Cover a circuit board on a moving carriage and hold the end of its cable chain. Measure from the rear right top corner of the 6 mm shelf below: left, forward, up. The board is 80 x 92 mm, centred at 43.5 left, 49 forward. The chain, 40 mm wide and 20 mm high, enters from the right, 6 to 46 forward, its top at 47.5 up, with M3 threads in its top 21 left, 9 and 43 forward. It tugs with about 20 N. Shelf edge threads, M3, 3 mm below the top: right edge 14 and 89 forward, rear edge 17.5 and 82.5 left. A tank holder stands 100.7 left, its 1.2 mm tab lying on the shelf. A housing closes the front at 101 forward, top 48.7 up; a latch on the cover, M3 11.7 mm apart, centred 16.5 left, 91 forward, pulls the two together. We make 200 a year.

The chain's top sets the height: the cover's underside is at 47.5 mm, so the chain's end link screws up against it and needs no bracket. The tug goes down the walls into four M3 screws in the shelf's edges. Steel sheet of 1.2 mm takes that and brings the top level with the housing.

It is laser-cut, and left, right and rear walls are bent down from the top. The front stays open because the housing closes it. Two holes for M3 clinch nuts take the latch.

The right wall is cut away from 49 mm forward to the rear and above 25.5 mm. That leaves the chain 2 mm below and 3 mm in front. The wall below the cut still covers the board's side and holds two of the screws. The left wall ends 1.7 mm above the shelf so that the tank holder's 1.2 mm tab passes beneath with a gap of 0.5 mm; the other two reach down over the shelf's edges. Without that gap, paint and the error of a bend can easily lift the cover by 0.3 mm, and its screw holes give only 0.2 mm.

CAD program (CadQuery, mm):

```python
"""Board box. Covers the carriage board; the chain comes in from the right and is screwed under its top.

x runs to the right, y to the rear, z up; the shelf's rear right top corner lies at (62.5, 84, 307).
"""

import cadquery as cq

CLEAR = {3: 3.4, 4: 4.5, 5: 5.5, 6: 6.6}
CLINCH_HOLE = {3: 4.2, 4: 5.4}
THIN = 1.2
COVER_T = 1.5
SEAM_GAP = 0.2
DECK_Z = 197
BEAM_H = 60
BEAM_TOP = DECK_Z + BEAM_H
LATCH_PITCH = 18
CHAIN_Y = (38, 78)
CHAIN_H = 20
CHAIN_R = 38
CHAIN_PITCH = 21
CHAIN_Z = BEAM_TOP + COVER_T
CHAIN_TOP = CHAIN_Z + CHAIN_H + 2 * CHAIN_R
LOOP_X, HIGH_LINKS = 1139, 9
CHAIN_END = LOOP_X - HIGH_LINKS * CHAIN_PITCH
CHAIN_HEAD_SCREWS = [(CHAIN_END + CHAIN_PITCH / 2, y) for y in (CHAIN_Y[0] + 3, CHAIN_Y[1] - 3)]
CARRIAGE_X = 919
CARRIAGE_T = 6
CARRIAGE_HALF = 62.5
CARRIAGE_Z = (96, 301)
SHELF_Z = CARRIAGE_Z[1] + CARRIAGE_T
HOUSING_HALF = CARRIAGE_HALF + THIN
HOUSING_Y = (-80.5, -17)
HOUSING_Z = (218, CHAIN_TOP + THIN)
BOX_LEFT, BOX_BACK, BOX_OPEN_Y = -38, 84, CHAIN_Y[0] - 3
BOX_SCREW_Z = SHELF_Z - CARRIAGE_T / 2
BOX_SIDE_SCREWS, BOX_BACK_SCREWS = [(y, BOX_SCREW_Z) for y in (-5, 70)], [(x, BOX_SCREW_Z) for x in (-20, 45)]
TOP_LATCH_AT, TOP_LATCH_SCALE = (46, -7), 0.65
TANK_Z = SHELF_Z + THIN
TAB_GAP = 0.5  # between the left wall and the tank holder's tab, for paint and the error of a bend


def side(x):
    """Sketches in y and z, facing right."""
    return cq.Workplane("YZ", origin=(x, 0, 0))


def front(y):
    """Sketches in x and z, facing forward."""
    return cq.Workplane("XZ", origin=(0, y, 0))


def level(z):
    """Sketches in x and y, facing up."""
    return cq.Workplane("XY", origin=(0, 0, z))


def bent(plane, path, t):
    """The section of a sheet with one square bend to the left; the metal lies left of the path."""
    start, corner, end = [cq.Vector(*p) for p in path]
    u, v = (corner - start).normalized(), (end - corner).normalized()
    before, after = corner - u * (2 * t), corner + v * (2 * t)
    points = [start, before, after, end, end - u * t, after - u * t, before + v * t, start + v * t]
    p = [(q.x, q.y) for q in points]
    return (
        plane.moveTo(*p[0])
        .lineTo(*p[1])
        .tangentArcPoint(p[2], relative=False)
        .lineTo(*p[3])
        .lineTo(*p[4])
        .lineTo(*p[5])
        .tangentArcPoint(p[6], relative=False)
        .lineTo(*p[7])
        .close()
    )


def holes(plane, points, d, depth):
    """Cutters for holes, along the plane's normal or against it."""
    return plane.pushPoints(points).circle(d / 2).extrude(depth)


TOP_LATCH_SCREWS = [(TOP_LATCH_AT[0] + s * TOP_LATCH_SCALE * LATCH_PITCH / 2, TOP_LATCH_AT[1]) for s in (-1, 1)]

fore, top, right, bend = HOUSING_Y[1] + SEAM_GAP, HOUSING_Z[1], HOUSING_HALF, 2 * THIN
aft, low, sill = BOX_BACK + THIN, BOX_SCREW_Z - 5, CHAIN_TOP - CHAIN_H - 2

top_and_left = bent(
    front(aft - bend), [(right - bend, top), (BOX_LEFT, top), (BOX_LEFT, TANK_Z + TAB_GAP)], THIN
).extrude(aft - bend - fore)
right_bend = bent(front(BOX_OPEN_Y), [(right, sill), (right, top), (0, top)], THIN).extrude(BOX_OPEN_Y - fore)
right_wall = cq.Workplane("XY").box(
    THIN, BOX_BACK - THIN - SEAM_GAP - fore, sill - low, centered=False
).translate((right - THIN, fore, low))
back = bent(side(BOX_LEFT + bend), [(aft, low), (aft, top), (0, top)], THIN).extrude(right - BOX_LEFT - 2 * bend)

result = (
    top_and_left.union(right_bend)
    .union(right_wall)
    .union(back)
    .cut(holes(side(right), BOX_SIDE_SCREWS, CLEAR[3], -THIN))
    .cut(holes(front(aft), BOX_BACK_SCREWS, CLEAR[3], THIN))
    .cut(holes(level(top), [(x - CARRIAGE_X, y) for x, y in CHAIN_HEAD_SCREWS], CLEAR[3], -THIN))
    .cut(holes(level(top), TOP_LATCH_SCREWS, CLINCH_HOLE[3], -THIN))
)
```
